When a cryopump warms up, this moving closure must let freed gas out at no more than 20 kPa above atmosphere, then close again and hold high vacuum. Heights count from the seat's metal face: a nose 17.5 mm across rises 3.2 mm and carries a 2 mm O-ring that stands out to about 19.5 mm; around it is a cap with a 32 mm bore, its floor at 15 mm and its outer face at 19 mm, with a 5.2 mm guide hole. A spring, 9 mm outside and 7.6 mm inside, pushes from the cap's floor with 4.2 N at 10 mm length and 1.05 N more per millimetre; production is 300 a year.

The closure has to seal on a ring that sits round a nose, so its face is a cup. The cup is 18 mm wide and 3.5 mm deep, which clears the nose by 0.25 mm at the side and 0.3 mm at the end. A 45 degree cone, 1.5 mm deep, at its mouth closes on the O-ring at about 19 mm diameter and centres the poppet.

That diameter encloses 283 mm². The head is 5 mm thick, which gives the spring its 10 mm. The O-ring may hold the poppet 0.5 mm off the metal, so the spring gives 4.2 to 4.7 N and the valve lifts at 15 to 17 kPa.

A 7 mm shoulder centres the spring and meets the cap's floor after 4 mm, when the cup's mouth is 0.8 mm clear of the nose. The 5 mm stem slides in the guide hole. The head, 24 mm across, leaves a 4 mm passage to the cap's bore.

All of it is round, so it is turned from stainless 304, which resists damp vented gas.

The model, in CadQuery:

```python
"""Poppet."""

import cadquery as cq

EDGE = 0.4
RELIEF_L = 29
RELIEF_SEAT_L = 10
RELIEF_FLOOR = 25
POPPET_D, POPPET_T, CUP_D, CUP_H, CUP_CONE, STEM_D, LIFT = 24, 5, 18, 3.5, 1.5, 5, 4

poppet = (
    cq.Workplane("XY")
    .circle(POPPET_D / 2)
    .extrude(POPPET_T)
    .union(cq.Workplane("XY").circle(7 / 2).extrude(RELIEF_FLOOR - RELIEF_SEAT_L - LIFT))
    .union(cq.Workplane("XY").circle(STEM_D / 2).extrude(RELIEF_L - RELIEF_SEAT_L))
    .faces(">Z")
    .edges()
    .chamfer(EDGE)
    .cut(cq.Workplane("XY").circle(CUP_D / 2).extrude(CUP_H))
    .faces("<Z")
    .edges(cq.selectors.RadiusNthSelector(0))
    .chamfer(CUP_CONE)  # closes over the nose on to the O-ring
)

result = poppet
```
